Where an aircraft's wing ends and its hollow rounded tip begins, a last rib must support both skins and carry the tip's air load of about 180 N into a light spar. That spar is a 30 mm carbon tube, 105 mm behind the section's nose and 32 mm above its inside bottom, and it ends flush with the rib; the section itself is 534 mm long and up to 66 mm high inside. A seam tape over the first 11 mm of the wing's nose ends 5 mm inboard of the rib. Water from the bay inboard runs past the rib at the trailing edge, to a weep hole in the tip. No cables come this far. We build 120 a year.

At the wing's end every gram costs roll response, and the load is small. The rib is 4 mm aircraft plywood, laser-cut to the inside of the skins less a glue line, and cut back 14 mm at the nose, so that a tape laid too long still clears it. It stops 22 mm short of the trailing edge to let the water by.

Only the spar's bore has to be accurate: 30.3 mm, for a 0.15 mm glue line all round. Its wall carries 180 / (30 × 4 mm) = 1.5 MPa.

With no cables to pass, I lighten the rest freely. Five holes follow the section's height, from 40 mm across near its thickest point to about 25 mm at the rear. Each is some 24 mm smaller than the local height, so about 12 mm of wood stays under either skin as a glue edge.

The part in CadQuery (millimetres):

```python
"""Wing rib G, the left one, in place on the standing aircraft: X aft from its nose, Y to the right, Z up from the ground.

In make_panel_rib, X counts from the centre wing's leading edge, 60 ahead of this section's nose,
and Z from the plane of the booms, 74 below the rib's lower edge.
"""

import cadquery as cq
from math import cos, hypot, pi, radians, sin, sqrt, tan

NOSE_UP, BOOM_HEIGHT = 1.75, 832
UPPER, LOWER = LEVELS = (1, -1)
BOND = 0.15
WING_X = 1640
WING_UNDER = 68
CHORD = 725
INCIDENCE = 2
EDGE = 0.6
SKIN = {UPPER: 1.4, LOWER: 0.9}
SEAM_Y = 1330
PANEL = [(SEAM_Y, 0, CHORD, 1), (3000, 60, 595, 1), (3100, 76, 588, 0.94), (3170, 120, 583, 0.82), (3215, 200, 580, 0.64), (3240, 310, 578, 0.44), (3249, 430, 577, 0.2)]
WING_Z = WING_UNDER + SKIN[LOWER] + EDGE + CHORD * sin(radians(INCIDENCE))
SPAR_X = 230
TIP_SPAR_X = 165
TIP_SPAR_Z = 106
LIGHT_SPAR_D = 30
PLY = 4
NOSE_LAP = 11
LOOM_X = 370
FORE, AFT = ENDS = (-1, 1)
LOOM_XS = {FORE: LOOM_X - 24, AFT: LOOM_X + 24}
PANEL_RIB_Y = 3005
CORE_NOSE = NOSE_LAP + 3


def blend(rows, knots, at):
    """The row at a place between the given ones, on a smooth curve through them."""
    k = min(max(sum(knot <= at for knot in knots) - 1, 0), len(rows) - 2)

    def slopes(i):
        a, b = max(i - 1, 0), min(i, len(rows) - 2)
        before, after = knots[a + 1] - knots[a], knots[b + 1] - knots[b]
        return [((q - p) * after / before + (s - r) * before / after) / (before + after) for p, q, r, s in zip(rows[a], rows[a + 1], rows[b], rows[b + 1])]

    step = knots[k + 1] - knots[k]
    t = (at - knots[k]) / step
    return [(1 + 2 * t) * (1 - t) ** 2 * a + t * (1 - t) ** 2 * step * p + t * t * (3 - 2 * t) * b + t * t * (t - 1) * step * q
            for a, b, p, q in zip(rows[k], rows[k + 1], slopes(k), slopes(k + 1))]


def wing_row(y):
    """Leading edge, trailing edge and thickness share at Y."""
    root, knee, tip = PANEL[0], PANEL[1], PANEL[-1][0]
    taper = lambda at: [a + (b - a) * (at - root[0]) / (knee[0] - root[0]) for a, b in zip(root, knee)]
    rows = [taper(knee[0] - 1), *PANEL[1:]]
    return blend(rows, [-sqrt(tip + 1 - row[0]) for row in rows], -sqrt(tip + 1 - y))[1:]


def wing_surface(y, level, t):
    """The inner face of a wing skin, about the chord plane: t runs from 0 at the nose to 1 at the trailing edge. NACA 4412 above, flat below."""
    nose, tail, share = wing_row(y)
    chord, u = tail - nose, t * t
    if level == UPPER:
        thickness = 0.6 * (0.2969 * t - 0.126 * u - 0.3516 * u ** 2 + 0.2843 * u ** 3 - 0.1036 * u ** 4)
        high = thickness + 0.04 * (1 - ((u - 0.4) / (0.4 if u < 0.4 else 0.6)) ** 2)
    else:
        high = (1 - u) * tan(radians(INCIDENCE)) * sin(min(t / 0.33, 1) * pi / 2)
    return nose + chord * u, level * (share * chord * high + EDGE * sin(min(t / 0.33, 1) * pi / 2))


def wing_point(y, level, t, out=0.0):
    """The same, moved out along the normal in the plane Y."""
    x, z = wing_surface(y, level, t)
    (x0, z0), (x1, z1) = wing_surface(y, level, t - 1e-4), wing_surface(y, level, t + 1e-4)
    shift = level * out / hypot(x1 - x0, z1 - z0)
    return x - (z1 - z0) * shift, z + (x1 - x0) * shift if t else 0


def spot(x, z):
    """From the chord plane to X from the centre wing's leading edge and Z from the booms."""
    a = radians(INCIDENCE)
    return x * cos(a) + z * sin(a), WING_Z - x * sin(a) + z * cos(a)


def wing_curve(y, level, out=0.0):
    return [spot(*wing_point(y, level, k / 24, out)) for k in range(25)]


def rib_middle(y, x):
    """Middle Z and height of the room inside the wing."""
    nose, tail, _ = wing_row(y)
    top, bottom = (spot(*wing_surface(y, level, sqrt((x - nose) / (tail - nose))))[1] for level in LEVELS)
    return (top + bottom) / 2, top - bottom


def make_panel_rib(y):
    nose, tail, _ = wing_row(y + PLY)
    end = tail - 22
    rounds = [(TIP_SPAR_X, TIP_SPAR_Z, LIGHT_SPAR_D + 2 * BOND)]
    for x in [nose + 55, 294, SPAR_X, LOOM_XS[FORE], LOOM_XS[AFT] + 4]:
        z, high = rib_middle(y, x)
        rounds.append((x, z, min(round(high) - 24, 40)))

    up, down = (wing_curve(y + PLY, level, -BOND) for level in LEVELS)
    knots = list(range(len(up)))
    rib = (
        cq.Workplane("XZ", origin=(WING_X, -y, 0))
        .spline(down, parameters=knots)
        .lineTo(*up[-1])
        .spline(up[::-1], parameters=knots)
        .close()
        .extrude(PLY)
        # cut back for the nose tape
        .moveTo(wing_row(y)[0], WING_Z)
        .rect(2 * CORE_NOSE, 100)
        .cutBlind(PLY)
        .moveTo(end + 200, WING_UNDER)
        .rect(400, 400)
        .cutBlind(PLY)
    )
    for x, z, d in rounds:
        rib = rib.moveTo(x, z).circle(d / 2).cutBlind(PLY)
    return rib


result = (
    make_panel_rib(PANEL_RIB_Y)
    .rotate((0, 0, 0), (0, 1, 0), NOSE_UP)
    .translate((0, 0, BOOM_HEIGHT))
)
```
